Along the outer end of a roller bed on a driverless vehicle, sixteen roller axles lie in slots open at the top of a 6 mm rail, and this cover must keep them from lifting and close the gap to the outer skin; 40 are needed each year, for use in rain. Measured outward from the rail's inner face, rollers turn up to −4 mm, a ledge flush with the rail's top runs from 6 to 34 mm with M6 threads at 22 mm, placed ±200 and ±700 mm from the bed's middle, and the skin's inner face stands at 47 mm and at ±797 mm along the bed, with inner corners of 24 mm radius. The axles' tops lie 0.5 mm below the rail's top, the skin's edge is 7.5 mm above it, and loads pass 19.5 mm above it.

One flat strip does both jobs. It lies on the rail and ledge, so an axle can rise only 0.5 mm before it touches the cover, and its slot needs no other lock at this end.

The strip is 45 mm wide, from 1 to 46 mm. That keeps it 5 mm from the turning rollers and 1 mm from the skin. At 1,592 mm long it also leaves 1 mm at each end, and its two outer corners carry the skin's 24 mm radius, so the gap grows only to 1.4 mm there.

I laser-cut it from 4 mm S235 and paint it. The screws stand up to 500 mm apart, and this thickness keeps the strip stiff between them. Low-headed M6 screws in 6.6 mm holes reach 7.3 mm above the rail. They stay just under the skin's edge and far below the load. With four screws out, all the axle ends at this rail are free.

CAD program (build123d, mm):

```python
"""Rail cover. The rail's inner face is x = 1450, the bed's middle y = 0 and the rail's top z = 0."""

from build123d import *

SKIN = 3  # thickness of the outer skin
FASCIA_R = 27
RAIL_Y = 792
COVER_X = (1451, 1496)
COVER_T = 4
COVER_SCREWS = [(1472, y) for y in (-700, -200, 200, 700)]
CLEAR = {3: 3.4, 4: 4.5, 5: 5.5, 6: 6.6, 8: 9, 10: 11, 12: 13.5, 14: 15.5, 16: 17.5}
CUT = Mode.SUBTRACT


def rect(u0, v0, u1, v1, r=0, mode=Mode.ADD):
    with Locations(((u0 + u1) / 2, (v0 + v1) / 2)):
        if r:
            RectangleRounded(abs(u1 - u0), abs(v1 - v0), r, mode=mode)
        else:
            Rectangle(abs(u1 - u0), abs(v1 - v0), mode=mode)


def holes(d, points):
    with Locations(*points):
        Circle(d / 2, mode=CUT)


with BuildPart() as piece:
    with BuildSketch() as plan:
        rect(COVER_X[0], -RAIL_Y - 4, COVER_X[1], RAIL_Y + 4)
        fillet(plan.vertices().group_by(Axis.X)[-1], FASCIA_R - SKIN)
        holes(CLEAR[6], COVER_SCREWS)
    extrude(amount=COVER_T)

result = piece.part
```
